The left half of a toy robot's helmet closes against a right half and holds what lies between them. Datum: x from the seam, y to the rear of the toy's axis, z above the floor.

- Right half: screws of 2.3 mm come through it at (y, z) = (-27, 139), (26, 139) and (35, 116). It has a 2.45 mm locating hole at (-23.8, 102.2).
- Neck: y -19.2 to 12.2, x to 20.4 mm, with a flange 1.2 mm wider from z 98.45 to 100.1. The torso's top is at z 96; ahead of y -20 it slopes down, to z 91.7 at y -28.
- Visor: rim 70 x 46 mm with round ends, 1.2 mm thick, centred at y -34.7, z 116.1, tilted 5 degrees.
- Crown plate: an oval of 28 x 35 mm at y 1.5, with a tab 6 mm wide and 1.5 mm thick to x = 22.5, underside at z 143.1.
- Ear trim: 32 mm across, at y -2.5, z 117, seated at x = 28, with a 3 mm lamp behind. Its lens stands out to x = 43. Its fin has corners (3, 13), (12, 7), (17, 16) and (10.8, 22.4) from that centre.
- Room: x to 42, y -55 to 52, z to 165 mm.
- Falls of 850 mm with a 350 g toy; 200,000 a year.

Almost everything here is held by closing the two halves, so I let the seam do the work. Neck, visor rim and crown tab each go into a notch or groove that is open at the seam. They need no screws of their own, and the half can be moulded in ABS in a plain two-part mould.

The shell is 37 mm deep with walls of 2.3 mm, and of 2.0 to 3.6 mm round the hood. Its round side spreads the blow of a fall, except flat on the side: there the ear's lens, 6 mm further out, strikes first. The 1.8 mm floor behind the ear then takes the blow, and drops from 850 mm must show that it bears it.

Three bosses of 4.8 mm rise to the seam with pilot holes 13 mm deep for the screws. A 2.2 mm peg at the chin enters the other half's hole, to keep the seam level there, where no screw is near. Its 3.6 mm post reaches 27 mm from the side wall, 3.7 mm above the chin's floor, and alone would bend about 1 mm at 5 N. So a rib joins it to that floor all the way, 1.2 mm thick at the seam and, with its draft, 1.9 mm at the side wall. Post, rib and a 9 mm strip of the floor have a second moment of area of about 330 mm4, against 14 mm4 for the post alone, and bend 1 x 14 / 330 = 0.04 mm. The other half's post, 4.2 mm thick round its hole, still bends about 0.6 mm at 5 N. I ask that half's designer for the same rib; until it is there, the seam can step at the chin.

The ear's trim sits in a pocket 0.2 mm larger all round at its foot and wider outward, with a floor of 1.8 mm behind it and a 3.05 mm hole for the lamp. The crown's tab has a pocket 1.6 mm high in a block under the roof.

CAD program (CadQuery, mm):

```python
"""Head left."""

import math
import cadquery as cq

DRAFT, FINE = 1.0, 0.7  # degrees: usual faces; ribs, bosses and long walls
WALL = 1.8
SCREW_PILOT = 1.8


def sin(a):
    return math.sin(math.radians(a))


def cos(a):
    return math.cos(math.radians(a))


def tan(a):
    return math.tan(math.radians(a))


TORSO_TOP = 96.0
NECK_FRONT = -19.2
NECK_BACK = 12.2
NECK_X = 20.4
CHIN_RAMP = [(-28, 91.7), (-20, TORSO_TOP)]
HEAD_ROWS = [(-47, 92, 140.7, 37.2, 12.3), (-37, 91.8, 142.2, 37.2, 12.3), (-27, 91.3, 144.9, 37.1, 10), (-16, 90.6, 148.6, 37, 5.5),
             (-4.5, 90, 152.6, 37, 2), (7, 89.6, 154.5, 37, 1)]
HEAD_BACK = 46.0
HEAD_WALL, HEAD_FLOOR = 2.3, TORSO_TOP + 0.1
HOOD_WALL = [(2.0, 3.3, 3.1), (2.0, 3.6, 3.1), (2.1, 2.5, 2.5)]  # bottom, top and side walls of the first rows
HOOD_FACE = [(-32.3, 85), (-46.3, 149.5)]
HEAD_SCREWS = [(-27, 139), (26, 139), (35, 116)]
CHIN_PEG = (-23.8, 102.2)
EAR = (-2.5, 117)
EAR_D = 32.0
EAR_FLOOR = 28.0
EAR_FIN = [(3, 13, 0.4), (12, 7, 0.4), (17, 16, 1.2), (10.8, 22.4, 1.2)]  # from the ear's centre
CROWN_Y = 1.5
CROWN_HALF = (14.0, 17.5)
CROWN_Z = 143.1
FACE_TILT = 5.0
FACE = cq.Plane(origin=(0, -34.7, 116.1), xDir=(1, 0, 0), normal=(0, -cos(FACE_TILT), -sin(FACE_TILT)))
VISOR_SPAN = 24.0
VISOR_FLANGE_R = 23.0
VISOR_T = 1.2
X, Z = cq.Vector(1, 0, 0), cq.Vector(0, 0, 1)


def rod(d, at, way, length, draft=0.0):
    """A round boss or hole, d across where it starts; it narrows by draft degrees a side."""
    if draft:
        return cq.Workplane(obj=cq.Solid.makeCone(d / 2, d / 2 - length * tan(draft), length, at, way))
    return cq.Workplane(obj=cq.Solid.makeCylinder(d / 2, length, at, way))


def pilot(d, at, way, depth):
    """A tapered hole for a tapping screw, d across where the thread grips."""
    return rod(d + 0.1, at, way, depth, FINE)


def outline(corners, grow=0.0):
    """A flat face through corners (u, v) or (u, v, radius), moved outward by grow."""
    points = [cq.Vector(*c[:2]) for c in corners]
    if sum(a.cross(b).z for a, b in zip(points, points[1:] + points[:1])) < 0:
        return outline(corners[::-1], grow)
    turns = []
    for before, at, after, corner in zip(points[-1:] + points, points, points[1:] + points[:1], corners):
        a, b = (at - before).normalized(), (after - at).normalized()
        at = at + (a + b).cross(Z) * (grow / (1 + a.dot(b)))
        radius = corner[2] + math.copysign(1, a.cross(b).z) * grow if len(corner) > 2 else 0
        if radius > 0.05:
            half = math.degrees(a.getAngle(b)) / 2
            reach = radius * tan(half)
            turns.append([at - a * reach, at + (b - a).normalized() * (radius * (1 / cos(half) - 1)), at + b * reach])
        else:
            turns.append([at])
    edges = []
    for turn, following in zip(turns, turns[1:] + turns[:1]):
        if len(turn) == 3:
            edges.append(cq.Edge.makeThreePointArc(*turn))
        if (turn[-1] - following[0]).Length > 1e-6:
            edges.append(cq.Edge.makeLine(turn[-1], following[0]))
    return cq.Face.makeFromWires(cq.Wire.assembleEdges(edges))


def prism(plane, corners, length, draft=0.0, grow=0.0):
    """The outline drawn out of its plane (backward if length is negative), narrowing by draft."""
    solid = cq.Solid.extrudeLinear(outline(corners, grow), Z * abs(length), draft)
    if length < 0:
        solid = solid.mirror("XY")
    return cq.Workplane(obj=solid.moved(cq.Location(plane)))


def oblong(u0, u1, v0, v1):
    return [(u0, v0), (u1, v0), (u1, v1), (u0, v1)]


def side(x):
    """The plane at x for sketches of (y, z), pulled along x."""
    return cq.Plane.named("YZ", (x, 0, 0))


def across(at, x=0.0):
    """The point at x of an axis that runs sideways through at = (y, z)."""
    return cq.Vector(x, *at)


def neck_plan(grow, z0, z1):
    corners = [(-3, NECK_FRONT), (NECK_X, NECK_FRONT + 0.4, 5), (NECK_X, NECK_BACK - 0.4, 5), (-3, NECK_BACK)]
    return prism(cq.Plane.named("XY", (0, 0, z0)), corners, z1 - z0, grow=grow)


def helmet_section(y, low, high, half, flat):
    """Half the outline at y: flat top and bottom with draft, and a round side."""
    middle, rise = (low + high) / 2, (high - low) / 2
    fine = [(flat * k / 20, -rise) for k in range(20)] + [(flat + (half - flat) * sin(a), -rise * cos(a)) for a in range(91)]
    fine = [cq.Vector(x, y, z * (1 - 0.025 * min(x, half / 3) / rise)) for x, z in fine]
    run = [0.0]
    for a, b in zip(fine, fine[1:]):
        run.append(run[-1] + (b - a).Length)
    lower = []
    for k in range(8):
        s = run[-1] * k / 8
        i = sum(r <= s for r in run) - 1
        lower.append(fine[i] + (fine[i + 1] - fine[i]) * ((s - run[i]) / (run[i + 1] - run[i])))
    points = [cq.Vector(p.x, y, middle + p.z) for p in lower] + [cq.Vector(half, y, middle)] + [cq.Vector(p.x, y, middle - p.z) for p in lower[::-1]]
    ways = [cq.Vector(way, 0, 0.025) * (run[-1] / 8) for way in (1, -1)]
    curve = cq.Edge.makeSpline(points, tangents=ways, parameters=[float(k) for k in range(17)], scale=False)
    return cq.Wire.assembleEdges([curve, cq.Edge.makeLine(points[-1], points[0])])


def hood_front():
    """All that lies in front of the hood's slanted face."""
    return prism(side(45), [*HOOD_FACE, (-70, HOOD_FACE[1][1]), (-70, HOOD_FACE[0][1])], -46, FINE, 0.3)


def helmet(share=0.0):
    """The half at +x: its outside, or with share 1 the room inside."""
    walls = HOOD_WALL + [(HEAD_WALL,) * 3] * 3
    rows = [(y, low + share * a, high - share * b, half - share * c, flat) for (y, low, high, half, flat), (a, b, c) in zip(HEAD_ROWS, walls)]
    y, low, high, half, flat = rows[-1]
    middle, rise, deep = (low + high) / 2, (high - low) / 2, HEAD_BACK - share * HEAD_WALL - y
    rows += [(y + deep * sin(a), middle - rise * cos(a), middle + rise * cos(a), half * cos(a), flat * cos(a)) for a in (17, 33, 48, 62, 75, 86)]
    body = cq.Workplane(obj=cq.Solid.makeLoft([helmet_section(*row) for row in rows]))
    ramp = [(y, z + HEAD_FLOOR - TORSO_TOP) for y, z in CHIN_RAMP]
    return body.intersect(prism(side(0), [(-50, 80), *ramp, (55, HEAD_FLOOR), (55, 170), (-50, 170)], 45, FINE, -share * HEAD_WALL))


def ear_plan(x, length, grow, draft):
    """The bezel with its fin, from x along the ear's axis."""
    bezel = rod(EAR_D + 2 * grow, across(EAR, x), X * math.copysign(1, length), abs(length), draft)
    return bezel.union(prism(cq.Plane.named("YZ", (x, *EAR)), EAR_FIN, length, draft, grow))


def crown_plan(grow, z0, z1):
    return cq.Workplane("XY", origin=(0, CROWN_Y, z0)).ellipse(CROWN_HALF[0] + grow, CROWN_HALF[1] + grow).extrude(z1 - z0)


def visor_groove():
    gap = prism(side(0), oblong(-40, 40, -VISOR_T - 0.4, 0.4), 40, FINE)
    radius = VISOR_FLANGE_R + 0.1
    plate = cq.Workplane("XY", origin=(0, 0, -3)).slot2D(VISOR_SPAN + 2 * radius, 2 * radius).extrude(5)
    return cq.Workplane(obj=plate.intersect(gap).val().moved(cq.Location(FACE)))


def ear_pocket():
    return ear_plan(EAR_FLOOR + 12, -12, 0.35, FINE)


def head_half():
    half = helmet().cut(hood_front())
    half = half.faces("%PLANE").faces("<Y").edges().filter(lambda e: e.Center().x > 1).fillet(1.1)
    # A cup behind the ear, and a block for the crown plate's tab
    room = (
        helmet(1)
        .cut(ear_plan(40, EAR_FLOOR - WALL - 40, 2.0, FINE))
        .cut(prism(side(30), oblong(CROWN_Y - 4.5, CROWN_Y + 4.5, CROWN_Z - 1.5, 152), -10.5, DRAFT))
    )
    tab = cq.Workplane("XY", origin=(19, CROWN_Y - 3.05, CROWN_Z - 0.05)).box(3.8, 6.1, 1.6, centered=False)
    return (
        half.cut(room)
        .cut(neck_plan(0.1, 92, HEAD_FLOOR + HEAD_WALL + 1))
        .cut(crown_plan(0.15, 144, 157))
        .cut(visor_groove())
        .cut(ear_pocket())
        .cut(rod(3.05, across(EAR, 20), X, 10))
        .cut(tab)
    )


half = head_half()
mid_wall = helmet(0.5)
for at, d in [*((at, 4.8) for at in HEAD_SCREWS), (CHIN_PEG, 3.6)]:
    half = half.union(rod(d, across(at), X, 36, -FINE).intersect(mid_wall))
y, z = HEAD_SCREWS[0]
half = half.union(prism(side(22), oblong(y - 2.1, y + 2.1, z, z + 5), -22, FINE).intersect(mid_wall))
# A rib joins the chin peg's post to the floor; it is 1.2 thick at the seam
y, z = CHIN_PEG
half = half.union(prism(side(33), oblong(y - 1, y + 1, z - 8, z), -33, FINE).intersect(mid_wall))
for at in HEAD_SCREWS:
    half = half.cut(pilot(SCREW_PILOT, across(at), X, 13))
half = half.union(rod(2.2, across(CHIN_PEG), -X, 3)).union(rod(2.2, across(CHIN_PEG, -3), -X, 0.4, 45))

result = half
```
